The lower left side of a robot's tail needs a skin that clears the rear wheel and lets cooling air out. From the cabinet's rear face, the centreline and the ground: the skin's outer face is at 245 mm and spans 350 to 520 mm high like the cabinet's, M4 screws come through the cabinet's face at 229 mm across, 400 and 470 mm high, a cover rests on top with M4 screws, also at 229 mm across, 45 and 530 mm back, and the rear skin it is welded to lies 625 mm back at 520 mm high and leans forward by 10°. The 440 mm tyre is centred 205 mm back and 220 mm high, its inner side 8 mm outside the skin, and tilts by 5° with its axle, which rolls about the centreline at the wheel's height; 50 a year, in mud.

When the axle tilts, the tyre's bulge, about 175 mm above its middle, leans in by 175 × sin 5° = 15 mm, more than the 8 mm beside it. The skin therefore needs an arch and can't simply pass behind the wheel.

The arch has a 300 mm radius, centred 60 mm behind the wheel. At rest it leaves 12 mm in front of the tyre and about 40 mm above it. The full tilt also lifts the wheel, whose middle is 315 mm from the centreline, by 315 × sin 5° = 27 mm; the tyre's rounded shoulder then passes the arch with about 6 mm to spare. The larger gap behind the wheel is the way out for the air. A strip 33 mm high remains over the arch, and the 25 mm flange along the top stiffens it.

It is one piece of 2 mm 5052, laser-cut and bent. A second 25 mm flange at the front lies on the cabinet's face and has two holes for clinch nuts. The top flange has two 5 mm holes for the cover's screws. The rear edge is cut to the 10° lean, ready for welding.

CAD program (build123d, mm):

```python
"""Left tail skirt. x is to the left of the centreline and z up from the ground; y runs rearward from the cabinet's front wall, so the cabinet's rear face is y = 655."""

import math
from build123d import *

SKIN = 2
CAB_LENGTH = 655
SKIRT_Z = 350
BELT_Z = 520
ARCH_R = 300
REAR_ARCH = (920, 187)
FLANGE = 25
TAIL_HALF = 245
TAIL_END = 1280
TAIL_LEAN = 10
DECK_Z = BELT_Z - SKIN
X, Y, Z = Vector(1, 0, 0), Vector(0, 1, 0), Vector(0, 0, 1)
SIDES = (1, -1)
CLINCH_HOLE = 5.4
ON_BASE = (Align.CENTER, Align.CENTER, Align.MIN)
CUT = Mode.SUBTRACT


def at(x, y, z, way=Z):
    """A place whose z points along way: the seat of a screw's head, a nut or a bush."""
    return Plane((x, y, z), Y if abs(way.X) > 0.9 else X, way).location


def tail_y(z):
    return TAIL_END - (z - BELT_Z) * math.tan(math.radians(TAIL_LEAN))


HOME = Location()
TAIL_FRONT_SCREWS = [at(s * (TAIL_HALF - 16), CAB_LENGTH - SKIN, z, -Y) for s in SIDES for z in (400, 470)]
TAIL_SILL_SCREWS = [at(s * (TAIL_HALF - 16), y, DECK_Z, -Z) for s in SIDES for y in (700, 1185)]
KEY_SWITCH = (1258, 480)


def rounds(d, z0, z1, places=(HOME,), mode=Mode.ADD):
    """A cylinder from z0 to z1 along each place's axis."""
    with Locations(*places), Locations((0, 0, min(z0, z1))):
        Cylinder(d / 2, abs(z1 - z0), align=ON_BASE, mode=mode)


def holes(d, places, depth=20, top=0):
    rounds(d, top, top - depth, places, CUT)


def outline(plane, points):
    """A closed sketch through (u, v) or (u, v, corner radius)."""
    with BuildSketch(plane, mode=Mode.PRIVATE) as sketch:
        corners = [p[:2] for p in points]
        turning = sum(a[0] * b[1] - a[1] * b[0] for a, b in zip(corners, corners[1:] + corners[:1]))
        Polygon(*(corners if turning > 0 else corners[::-1]), align=None)
        for u, v, radius in (p for p in points if len(p) == 3):
            fillet(sketch.vertices().sort_by_distance((u, v, 0))[0], radius)
    return sketch.sketch


def folded(plane, path, t=SKIN, radius=SKIN):
    """The section of a bent sheet that lies to the left of path."""
    ways = [(Vector(*b) - Vector(*a)).normalized() for a, b in zip(path, path[1:])]
    near, far = [], []
    for point, before, after in zip(path, ways[:1] + ways, ways + ways[-1:]):
        inner = Vector(*point) + Z.cross(before + after) * (t / (1 + before.dot(after)))
        turn = before.cross(after).Z
        radii = [(), ()] if abs(turn) < 1e-9 else [(radius + t,), (radius,)] if turn > 0 else [(radius,), (radius + t,)]
        near.append((*point, *radii[0]))
        far.append((inner.X, inner.Y, *radii[1]))
    return outline(plane, near + far[::-1])


def across(y):
    """The plane at y with u = x and v = z; extruding from it goes forward."""
    return Plane.XZ.offset(-y)


def along(x):
    return Plane.YZ.offset(x)


def level(z):
    return Plane.XY.offset(z)


s = 1

x, front, top = s * TAIL_HALF, CAB_LENGTH + 2 * SKIN, BELT_Z - 2 * SKIN
with BuildPart() as skirt:
    extrude(outline(along(x), [(front, SKIRT_Z), (tail_y(SKIRT_Z), SKIRT_Z), (tail_y(top), top), (front + SKIN, top), (front + SKIN, top - SKIN), (front, top - SKIN)]), -s * SKIN)
    extrude(folded(across(tail_y(top)), [(x, top - 1), (x, BELT_Z), (x - s * FLANGE, BELT_Z)][::s]), tail_y(top) - front - SKIN)
    extrude(folded(level(SKIRT_Z), [(x - s * FLANGE, CAB_LENGTH), (x, CAB_LENGTH), (x, front + 1)][::s]), top - SKIN - SKIRT_Z)
    holes(2 * ARCH_R, [at(x, *REAR_ARCH, X * s)], 3)
    holes(CLINCH_HOLE, TAIL_FRONT_SCREWS, 5)
    holes(5, TAIL_SILL_SCREWS, 5)
    if s < 0:
        holes(16.2, [at(x, *KEY_SWITCH, -X)], 3)

result = skirt.part
```
